- Carries a welding robot's wrist and its two drives, and rolls about its own length.
- Datum: where the roll axis (x, forward) crosses the wrist's tilt axis (y).
- Rear: gear unit, 142 mm diameter, face at x = −385 mm, twelve M5 on 131 mm.
- Wrist: 124 mm wide, tilts 130 degrees both ways. At y = −72 mm its gear unit seats, with a 63 mm body and six M4 on 71 mm. Opposite, a 78 mm bearing lies from y = 67 to 77 mm.
- Two motors, 40 mm square and 112 mm long, lie across. Their belts are 600 and 711 mm long, on 24-tooth pulleys of 3 mm pitch outside the wrist.
- A 20 mm cable follows x, and bows up to 65 mm above it near the wrist.
- At the rear this cable and four 5 mm motor leads come through a tube that is glued in: 50 mm in diameter from x = −385 to −377 mm, and 40 mm on to −365 mm. There two M4, 62 mm apart, hold the cable's guide and conduit.
- Load: 6 kg, 224 mm ahead; roll torque 130 N m.
- 300 a year, IP54.

Two cheeks, a motor room and a round collar in one piece call for a casting. At 300 a year that means sand, in A356, with 1.2 degrees of draft and machined seats.

The cheeks stand 128 mm apart, 2 mm clear of the wrist on each side. Two 112 mm motors do not fit end to end in that width, so they lie one behind the other. The belts put them at x = −253 and −311 mm if both stand 74 mm high. Their room has its floor above the cable and ends at x = −205 mm. Ahead of it the space between the cheeks is open, and the cable can bow.

Each cheek is 16 mm thick. A recess takes the motor's plate under the belt, which itself runs outside the cheek. It leaves 8 mm of floor and a 12 mm rim, which takes the cover's screws. Round the bearing the far cheek keeps its full thickness. The collar's end plate has 20 mm of metal behind the gear unit, enough for M5 threads 12 mm deep.

Two holes would miss IP54 if they stayed open. The motor leads rise through a 30 by 44 mm opening in the room's floor, which lies open to the collar's hollow, and a 4 mm pin hole leads through the near cheek to the belt. A slit rubber plug of 30 by 44 mm with 8 mm corners, set in sealant round the four leads, closes the first. A 4 mm rubber plug closes the second from the belt's side. It is 12 mm long under a 6 mm head, so that it ends inside the 16 mm cheek, clear of the wrist, and it comes out only while the pin holds the wrist straight.

The model, in CadQuery:

```python
"""Forearm."""

import math
import cadquery as cq

PITCH = {3: 0.5, 4: 0.7, 5: 0.8, 6: 1.0, 8: 1.25, 10: 1.5, 12: 1.75, 14: 2.0, 16: 2.0}  # ISO 261
LEAD_IN, STOCK, DRAFT, DRILL_POINT = 0.5, 3, 1.2, 140
BOND = 0.02


def polar(r, angle):
    return r * math.cos(math.radians(angle)), r * math.sin(math.radians(angle))


def both(half, middle=0.0):
    return middle - half, middle + half


FORE_L = 645
MARK_D = 6
ELBOW_FRONT = 254
J4_FLANGE = 142
J4_TUBE_HUB = (50, 8, 40)
J4_MARK, J4_MARK_L = polar(79, -30), 10
FORE_BACK, COLLAR_D, COLLAR_WALL, COLLAR_PLATE = ELBOW_FRONT + 2 - FORE_L, 157, 10, -365
CHEEK_IN, CHEEK_FLOOR, CHEEK_OUT, CHEEK_R, CHEEK_SLOPE, CHEEK_RIM = 64, 72, 80, 61, 24, 12
CHEEK_SLANT = [(-181, -CHEEK_R, 330), (CHEEK_R, -CHEEK_R, CHEEK_R), (CHEEK_R, CHEEK_R, CHEEK_R), (-153, CHEEK_R, 400)]
SLOPE_COS, SLOPE_SIN = polar(1, CHEEK_SLOPE)
CHEEK = [(-383, -1, 28), *((u * SLOPE_COS + v * SLOPE_SIN, v * SLOPE_COS - u * SLOPE_SIN, r) for u, v, r in CHEEK_SLANT), (-383, 121, 26)]
ARCH = [(-359, -90, 0), (-340, -12, 110), (-236, 22, 0), (-236, 30, 0), (-200, 30, 0), (-200, -90, 0)]
HUMP_FRONT, HUMP_FLOOR, HUMP_WALL, HUMP_CEILING = -205, 38, 6, 113
LID_X = (-368, -288)
LID_HALF = 40
LID_Z = 134
FORE_COVER_SCREWS = [(-377, 55), (-280, 114), (-151, 108), (-52, 83), (30, 46), (54, -9), (-105, -13), (-265, 17)]
COLLAR_SLOT, COLLAR_SLOT_X, COLLAR_SLOT_ANGLE = (34, 8, 2), -372, 32
WRIST_MOTOR_Z = 74
WRIST_TEETH = 24
J5_BELT = 600
J6_BELT = 711
J5_MOTOR_X, J6_MOTOR_X = (-math.sqrt(((belt - 3 * WRIST_TEETH) / 2) ** 2 - WRIST_MOTOR_Z ** 2) for belt in (J5_BELT, J6_BELT))
WRIST_PLATE_SCREWS = 32
MOTOR_WINDOW = (48, 56, 6)
J5_BODY = 63
TRUNNION_BEARING = (60, 78, 10)
TRUNNION_BEARING_Y = 67
J5_MARK = (50, 18)


def outline(corners, y=0.0):
    """Lines and arcs round a polygon of (x, z, corner radius), at depth y. The workplane faces -y."""
    points = [cq.Vector(u, v) for u, v, _ in corners]
    path, pen = cq.Workplane("XZ", origin=(0, y, 0)), None
    for k, (p, c) in enumerate(zip(points, corners)):
        first = middle = last = p
        if c[2]:
            a, b = (points[k - 1] - p).normalized(), (points[(k + 1) % len(points)] - p).normalized()
            half = a.getAngle(b) / 2
            leg = c[2] / math.tan(half)
            first, last = p + a * leg, p + b * leg
            middle = p + (a + b).normalized() * (c[2] / math.sin(half) - c[2])
        if pen is None:
            path = path.moveTo(first.x, first.y)
        elif (first - pen).Length > 1e-6:
            path = path.lineTo(first.x, first.y)
        if c[2]:
            path = path.threePointArc((middle.x, middle.y), (last.x, last.y))
        pen = last
    return path.close()


def spun(profile):
    """A solid about z from (radius, z) points."""
    return cq.Workplane("XZ").polyline(profile).close().revolve(360, (0, 0, 0), (0, 1, 0)).val()


def rod(d, start, end):
    """A cylinder along x."""
    return cq.Workplane("YZ", origin=(start, 0, 0)).circle(d / 2).extrude(end - start)


def block(xs, ys, zs, r=0.0, along="Z"):
    """A box between two values on each axis, with its edges along one axis rounded."""
    box = cq.Workplane("XY", origin=(xs[0], ys[0], zs[0])).box(xs[1] - xs[0], ys[1] - ys[0], zs[1] - zs[0], centered=False)
    return box.edges("|" + along).fillet(r) if r else box


def tapped(places, d, depth):
    """Blind threads. They stand at their major diameter, with three pitches of core hole under them."""
    r, core, deep = d / 2, (d - PITCH[d]) / 2, depth + 3 * PITCH[d]
    tip = deep + core / math.tan(math.radians(DRILL_POINT / 2))
    tool = spun([(0, 0.5), (r, 0.5), (r, -depth), (core, -depth), (core, -deep), (0, -tip)])
    return places.eachpoint(lambda loc: tool.moved(loc), True)


def bore(place, *steps):
    """A stepped bore (d, depth) with a lead-in, that clears the stock over its mouth."""
    mouth, over, top = steps[0][0] / 2 + LEAD_IN, STOCK + 1, LEAD_IN
    profile = [(0, over), (mouth, over), (mouth, 0)]
    for d, depth in steps:
        profile += [(d / 2, -top), (d / 2, -depth)]
        top = depth
    tool = spun([*profile, (0, -top)])
    return place.eachpoint(lambda loc: tool.moved(loc), True)


def back(x):
    """The workplane at x that faces -x."""
    return cq.Workplane(cq.Plane(origin=(x, 0, 0), xDir=(0, 1, 0), normal=(-1, 0, 0)))


def near(y):
    """The workplane (x, z) that faces -y."""
    return cq.Workplane("XZ", origin=(0, -y, 0))


def far(y):
    """The workplane (z, x) that faces y."""
    return cq.Workplane("ZX", origin=(0, y, 0))


# the skin, leaning in from the parting at y = 0
cheeks = (
    outline(CHEEK)
    .offset2D(CHEEK_OUT * math.tan(math.radians(DRAFT)))
    .extrude(CHEEK_OUT + STOCK, taper=DRAFT)
    .mirror("XZ", union=True)
)
lid_length, lid_height = LID_X[1] - LID_X[0], LID_Z + STOCK - HUMP_CEILING
lid_middle = (sum(LID_X) / 2, 0, HUMP_CEILING + lid_height / 2)
lean = 2 * LID_HALF * math.tan(math.radians(DRAFT))
lid_seat = (
    cq.Workplane("XZ", origin=lid_middle)
    .rect(lid_length, lid_height)
    .workplane(offset=LID_HALF)
    .rect(lid_length - lean, lid_height - lean)
    .loft(ruled=True)
    .union(
        cq.Workplane("ZX", origin=lid_middle)
        .rect(lid_height, lid_length)
        .workplane(offset=LID_HALF)
        .rect(lid_height - lean, lid_length - lean)
        .loft(ruled=True)
    )
)
forearm = (
    rod(COLLAR_D, FORE_BACK - STOCK, HUMP_FRONT - 10)
    .cut(outline(ARCH, 100).extrude(200))
    .union(cheeks)
    .union(lid_seat)
)
# the foot of the lid's seat
forearm = forearm.edges(
    cq.selectors.BoxSelector((LID_X[0] - 2, -LID_HALF - 1, HUMP_CEILING + 2), (LID_X[1] + 2, LID_HALF + 1, LID_Z - 9))
).fillet(5)

# the sunk field of the zero scale on the collar
scale_field = (
    cq.Workplane("XZ", origin=(COLLAR_SLOT_X, -COLLAR_D / 4, 0))
    .slot2D(*COLLAR_SLOT[:2], 90)
    .extrude(COLLAR_D / 2)
    .rotate((0, -COLLAR_D / 4, 0), (1, -COLLAR_D / 4, 0), COLLAR_SLOT_ANGLE)
    .cut(rod(COLLAR_D - 2 * COLLAR_SLOT[2], FORE_BACK, HUMP_FRONT))
)
forearm = forearm.cut(scale_field)

# The gap between the cheeks with the collar's hollow, and the motor chamber with its openings.
hollow = rod(COLLAR_D - 2 * COLLAR_WALL, COLLAR_PLATE, -290).intersect(
    block((COLLAR_PLATE, -290), both(CHEEK_IN), (-90, HUMP_FLOOR))
)
gap = (
    outline([(-300, -40, 0), (90, -90, 0), (90, 150, 0), (HUMP_FRONT, 150, 0), (HUMP_FRONT, HUMP_FLOOR, 8),
             (-300, HUMP_FLOOR, 0)], CHEEK_IN)
    .extrude(2 * CHEEK_IN)
    .union(hollow)
)
chamber = (
    block((COLLAR_PLATE, HUMP_FRONT - HUMP_WALL), both(CHEEK_IN), (HUMP_FLOOR + HUMP_WALL, HUMP_CEILING), 5, "Y")
    .union(block((LID_X[0] + 15, LID_X[1] - 15), both(LID_HALF - 12), (HUMP_CEILING - 5, LID_Z + 20), 8))
    .union(block((COLLAR_PLATE + 2, COLLAR_PLATE + 32), both(22), (HUMP_FLOOR - 5, HUMP_FLOOR + HUMP_WALL + 5), 8))  # for the leads, in a rubber plug
)
forearm = (
    forearm.cut(gap)
    .cut(chamber)
    .intersect(block((FORE_BACK, 100), both(CHEEK_OUT), (-100, LID_Z)))
)

# The recess under the belt in each cheek; the far one leaves the bearing its boss.
near_recess = outline(CHEEK, -CHEEK_FLOOR).offset2D(-CHEEK_RIM).extrude(10)
far_recess = (
    outline(CHEEK, CHEEK_FLOOR)
    .offset2D(-CHEEK_RIM)
    .extrude(-10)
    .intersect(block((FORE_BACK, -50), (0, 100), (-100, 150)))
    .edges("|Y and >X")
    .fillet(11)
)
forearm = forearm.cut(near_recess).cut(far_recess)
for ys, x in (((-CHEEK_IN - 11, -CHEEK_IN + 1), J5_MOTOR_X), ((CHEEK_IN - 1, CHEEK_IN + 11), J6_MOTOR_X)):
    forearm = forearm.cut(
        block(both(MOTOR_WINDOW[0] / 2, x), ys, both(MOTOR_WINDOW[1] / 2, WRIST_MOTOR_Z + 4), MOTOR_WINDOW[2], "Y")
    )

# bores
forearm = (
    forearm
    .cut(bore(back(FORE_BACK), (J4_FLANGE, 4), (J4_TUBE_HUB[0] + BOND, 4 + J4_TUBE_HUB[1]),
              (J4_TUBE_HUB[2] + 0.2, COLLAR_PLATE - FORE_BACK)))
    .cut(bore(near(CHEEK_FLOOR), (J5_BODY, CHEEK_FLOOR - CHEEK_IN)))
    .cut(bore(far(CHEEK_OUT), (TRUNNION_BEARING[1] + BOND, CHEEK_OUT - TRUNNION_BEARING_Y + 0.5),
              (TRUNNION_BEARING[1] - 5, CHEEK_OUT - CHEEK_IN)))
    .cut(rod(MARK_D, FORE_BACK, FORE_BACK + J4_MARK_L).translate((0, *J4_MARK)))
)

# blind threads: the J4 flange, the covers and the lid
lid_screws = [(x, y) for x in (LID_X[0] + 8, LID_X[1] - 8) for y in both(LID_HALF - 7)]
forearm = (
    forearm
    .cut(tapped(back(FORE_BACK + 4).polarArray(131 / 2, 15, 360, 12), 5, 12))
    .cut(tapped(near(CHEEK_OUT).pushPoints(FORE_COVER_SCREWS), 4, 10))
    .cut(tapped(far(CHEEK_OUT).pushPoints([(z, x) for x, z in FORE_COVER_SCREWS]), 4, 10))
    .cut(tapped(cq.Workplane("XY", origin=(0, 0, LID_Z)).pushPoints(lid_screws), 4, 9))
)

# through holes: the guard, the motor plates and J5
floor_depth = CHEEK_FLOOR - CHEEK_IN + 1
forearm = (
    forearm
    .cut(back(FORE_BACK + 4).pushPoints([(y, 0) for y in both(31)]).circle(2).extrude(-(COLLAR_PLATE - FORE_BACK - 3)))
    .cut(near(CHEEK_FLOOR).pushPoints([(x, WRIST_MOTOR_Z) for x in both(WRIST_PLATE_SCREWS, J5_MOTOR_X)]).circle(2).extrude(-floor_depth))
    .cut(far(CHEEK_FLOOR).pushPoints([(WRIST_MOTOR_Z, x) for x in both(WRIST_PLATE_SCREWS, J6_MOTOR_X)]).circle(2).extrude(-floor_depth))
    .cut(near(CHEEK_FLOOR).polarArray(71 / 2, 0, 360, 6).circle(2).extrude(-floor_depth))
    .cut(near(CHEEK_OUT).pushPoints([J5_MARK]).circle(2).extrude(-(CHEEK_OUT - CHEEK_IN + 1)))  # under the near cover, for the wrist straight; plugged in use
)

result = forearm
```
